We need a parking place for a cartridge cap, above a valve that slides up and down in front of a sheet wall. Everything is measured from the column's axis: an 8 mm post with an M4 thread in its top stands 40 mm behind it, and the wall is 47 mm behind; the cap, 54 mm across, is parked with its own axis 20.6 mm to one side, after its 27 mm plunger seal has gone down through the support, so that only the 10 mm plunger rod is left at the level of the support. The cap weighs about 3 N, a hand that draws the plunger up from there may pull with 20 N, solvent drips on it, and 1,000 a year are wanted.

The plunger has to drop through an opening and then move aside until the cap rests on the rim. The opening is 52 mm: it passes the 27 mm seal easily, and the parked rod, whose far side is 20.6 + 5 = 25.6 mm from the centre, keeps 0.4 mm from the edge.

Round it runs a rim 4 mm wide, 60 mm outside. A 12 mm tab leads back to the post and ends at 46 mm, 1 mm short of the wall. It has a 4.5 mm hole for the M4 screw.

All of this is a flat outline, so I cut it by laser from 4 mm 304 stainless sheet, which bears the solvents without paint. Tumbling takes the sharpness off edges that hands and the seal meet.

The 20 N pull acts about 30 mm from the tab's root: 600 N mm. Even if one side of the rim, 4 x 4 mm, took it all, the stress would be 600 / 10.7 = 56 N/mm².

The part in CadQuery (millimetres):

```python
"""Support ring."""

import cadquery as cq

CLEAR = {3: 3.4, 4: 4.5, 5: 5.5}
POST_Y = 40
RING_T = 4
RING_D = (52, 60)

arm = (
    cq.Workplane("XY")
    .center(0, POST_Y / 2)
    .slot2D(POST_Y + 12, 12, 90)
    .extrude(RING_T)
)

result = (
    cq.Workplane("XY")
    .circle(RING_D[1] / 2)
    .extrude(RING_T)
    .union(arm)
    .faces(">Z")
    .workplane(origin=(0, 0, RING_T))
    .hole(RING_D[0])
    .pushPoints([(0, POST_Y)])
    .hole(CLEAR[4])
)
```
